- Holds sixteen sprung copper fingers round the gap between a fixed terminal and the bar that plugs in opposite, in a 2000 A breaker's cradle.
- Origin: middle of the finger length, on the bars' centre line; y toward the terminal, z up, in mm.
- Both bars are 60.325 wide and 19.05 thick. The moving one ends at y −7.5, and the terminal starts at y 8.5.
- The terminal has an M4 thread in each side, at y 15, z 0.
- Eight fingers lie above and eight below, 6.35 thick at pitch 6.6. At y 0 they and their leaf springs fill the height from 3.5 to 17.79 off the bar's face.
- Each row's springs push outward at y 0 with 16 × 57 = 912 N.
- Each row carries 1000 A AC.
- The insulating cell is 81.6 wide at y 0 and leaves 35.8 on the nearer side in height.
- 12,000 a year.

The cage has to stand in the 16 mm gap between two live bars and hold both spring rows against each other. A flat plate across the gap does this, with two arms folded back along the terminal's sides. It is pierced, bent and parted in one die from 1.52 mm strip.

- **Material:** 304 is barely magnetic. Mild steel would close an iron ring round each row's 1000 A and heat up.
- **Windows:** 53 × 15.3 mm, which gives the eight fingers 2.2 mm of side play in all and 1 mm to rock.
- **Outline:** 64 × 64 mm, so 3.8 mm remain to the nearer cell wall. The plate is waisted beside the 12 mm arms, over a height of 16 mm, to free their bends.
- **Arms:** they reach y 20, with 4.5 mm holes for the M4 screws.

One weak spot is the 4.7 mm strip outside each window. As a beam fixed at both ends it sees 912 × 53/12/5.56 = 720 MPa. Soft strip would yield, so it needs a hard temper and a test.

The arms are only 12 mm high for the sake of the four ledges, 4 mm deep, between the windows' corners and the waist. Each takes 456 N from the 5.5 mm post beside its window, whose middle lies 2.1 mm out: 456 × 2.1/4.1 = 230 MPa. Arms of 16 mm would leave ledges of 2 mm, which see 920 MPa from this alone, over the 760 MPa at which half-hard 304 yields. The post's own bending adds at most half the strip's end moment: 912 × 53/24/4.1 = 490 MPa. Together that is 720 MPa, as in the strip, so the ledges need the same temper and test.

The part in CadQuery (millimetres):

```python
"""Bridge cage."""

import cadquery as cq

T15 = 1.52
SIDES = (-1, 1)
BAR_W, BAR_T = 60.325, 19.05
BRIDGE_Y, BRIDGE_FINGERS, BRIDGE_PITCH, CAGE_SCREW_Y = 323.5, 8, 6.6, 338.5
LEAF_NEST = 0.79

half, wide = BAR_W / 2, BRIDGE_FINGERS * BRIDGE_PITCH + 0.2

plate = cq.Workplane("XZ").rect(64, 64).extrude(T15 / 2, both=True).edges("|Y").fillet(3)
# The notches stay 4 mm clear of the windows' height: the ledges between carry the springs' force
notches = cq.Workplane("XZ").pushPoints([(s * half, 0) for s in SIDES]).rect(6, 16).extrude(1, both=True)
windows = (
    cq.Workplane("XZ")
    .pushPoints([(0, s * (BAR_T / 2 + 9.75 + LEAF_NEST / 2)) for s in SIDES])
    .rect(wide, 14.5 + LEAF_NEST)
    .extrude(1, both=True)
)
plate = plate.cut(notches).cut(windows)

# The folded channel, with an inside bend radius of one thickness
channel = (
    cq.Workplane("XY")
    .box(BAR_W + 2 * T15, 20 + T15 / 2, 12, centered=(True, False, True))
    .translate((0, -T15 / 2, 0))
    .edges("|Z and <Y")
    .fillet(2 * T15)
)
inside = (
    cq.Workplane("XY")
    .box(BAR_W, 20, 20, centered=(True, False, True))
    .translate((0, T15 / 2, 0))
    .edges("|Z and <Y")
    .fillet(T15)
)
screw_holes = (
    cq.Workplane("YZ")
    .center(CAGE_SCREW_Y - BRIDGE_Y, 0)
    .circle(4.5 / 2)
    .extrude(35, both=True)
)

result = plate.union(channel.cut(inside)).cut(screw_holes)
```
